- This plate closes the centre of a racing quadcopter: it clamps four arms from above and carries the circuit boards.
- Measured from its centre, the arms lie under it along the diagonals.
- Four M3 screws come up through the arms on a 20 mm square and must find threads here. The threads must survive many arm changes and stay in place when a screw is out.
- Four more M3 screws pass through on a 32 mm square into posts 5.5 mm across, which stand on top.
- A 15 mm battery strap rises past two opposite sides and crosses the top. The openings it comes through lie between 13.5 and 21 mm from the centre.
- Each screw clamps with 1,330 N. A 100 N knock at a motor, 95 mm out, pulls up to 950 N at an outer screw.
- Used outdoors in the wet; no splinters.
- Yearly need: 120.

Threads cut straight into thin aluminium would wear with every arm change. The plate therefore takes four hardened steel clinch nuts, pressed in from above, each with 2.4 mm of thread. That calls for a ductile sheet, softer than the nuts: 2 mm 7075-T6, routed and anodised before the nuts go in. At about 87 HRB it is too hard for common clinch nuts, which take sheet up to about 80 HRB, so these must be the type for sheet up to 90 HRB. Their 4.2 mm holes keep sharp edges, while all other edges are chamfered 0.2 mm.

Round ears of 3.5 mm radius carry the posts. Between them the sides curve in to 13.5 mm from the centre, which lets the strap rise close to the boards.

A 14 mm window over the arm points saves about 1 g. Its 2 mm corners leave 5.1 mm from each nut's centre to the nearest edge, where the nut needs 4.8 mm.

One compromise remains. The nut bodies stand 13.7 mm apart, so a 15 mm strap rides slightly over their edges.

The part in OpenSCAD (millimetres):

```openscad
// Mid plate.

$fn = 96;

M3_CLEAR = 3.2;
STACK_PITCH = 20;  // 20 x 20 M3 flight controller standard
POST_PITCH = 32;
PLATE_EDGE = 0.2;  // chamfer for straps and wires
PLATE_T = 2;
EAR_R = 3.5;
MID_SIDE = 13.5;  // from the centre to each hollow side
MID_WINDOW = 14;
MID_WINDOW_R = 2;
NUT_SHANK_D = 4.2;
CORNERS = [[1, 1], [-1, 1], [-1, -1], [1, -1]];
STACK_XY = CORNERS * STACK_PITCH / 2;
POST_XY = CORNERS * POST_PITCH / 2;
ARC_STEPS = 48;
eps = 0.01;

// Radius of the hollow side that touches two ears and passes this far from the centre.
function hollow_radius(side) =
    let (half = POST_PITCH / 2, drop = half - side)
    (half^2 + drop^2 - EAR_R^2) / (2 * (EAR_R + drop));

function polar(r, a) = r * [cos(a), sin(a)];

// Four round ears on the standoffs, joined by hollow sides, all drawn in by inset.
function eared_outline(side, inset = 0) =
    let (
        r = hollow_radius(side),
        reach = side + r,
        touch = atan2(POST_PITCH / 2, reach - POST_PITCH / 2)
    )
    [for (k = [0:3]) each concat(
        [for (i = [0:ARC_STEPS])
            polar(reach, 90 * k)
            + polar(r + inset, 90 * k + 180 + touch - 2 * touch * i / ARC_STEPS)],
        [for (i = [1:ARC_STEPS - 1])
            POST_XY[k]
            + polar(EAR_R - inset, 90 * k - touch + (90 + 2 * touch) * i / ARC_STEPS)]
    )];

// The outline as a solid, chamfered along its lower and upper face.
module mid_body() {
    layers = [
        [0, PLATE_EDGE],
        [PLATE_EDGE, 0],
        [PLATE_T - PLATE_EDGE, 0],
        [PLATE_T, PLATE_EDGE]
    ];  // height, inset
    n = len(eared_outline(MID_SIDE));
    polyhedron(
        points = [for (l = layers) for (p = eared_outline(MID_SIDE, l[1])) [p[0], p[1], l[0]]],
        faces = concat(
            [[for (i = [0:n - 1]) i]],
            [[for (i = [0:n - 1]) 4 * n - 1 - i]],
            [for (j = [0:2]) for (i = [0:n - 1])
                let (next = (i + 1) % n)
                [j * n + i, (j + 1) * n + i, (j + 1) * n + next, j * n + next]]
        ),
        convexity = 6
    );
}

// Through opening with corners of radius r at the given places, chamfered at both faces.
module chamfered_opening(places, r) {
    flare = PLATE_EDGE + eps;
    hull()
        for (p = places) translate([p[0], p[1], -eps])
            cylinder(r = r, h = PLATE_T + 2 * eps);
    hull()
        for (p = places) translate([p[0], p[1], -eps])
            cylinder(r1 = r + flare, r2 = r, h = flare);
    hull()
        for (p = places) translate([p[0], p[1], PLATE_T - PLATE_EDGE])
            cylinder(r1 = r, r2 = r + flare, h = flare);
}

module mid_window() {
    chamfered_opening(CORNERS * (MID_WINDOW / 2 - MID_WINDOW_R), MID_WINDOW_R);
}

difference() {
    mid_body();
    mid_window();
    for (p = POST_XY)
        chamfered_opening([p], M3_CLEAR / 2);
    for (p = STACK_XY)
        translate([p[0], p[1], -eps])
            cylinder(d = NUT_SHANK_D, h = PLATE_T + 2 * eps);
}
```
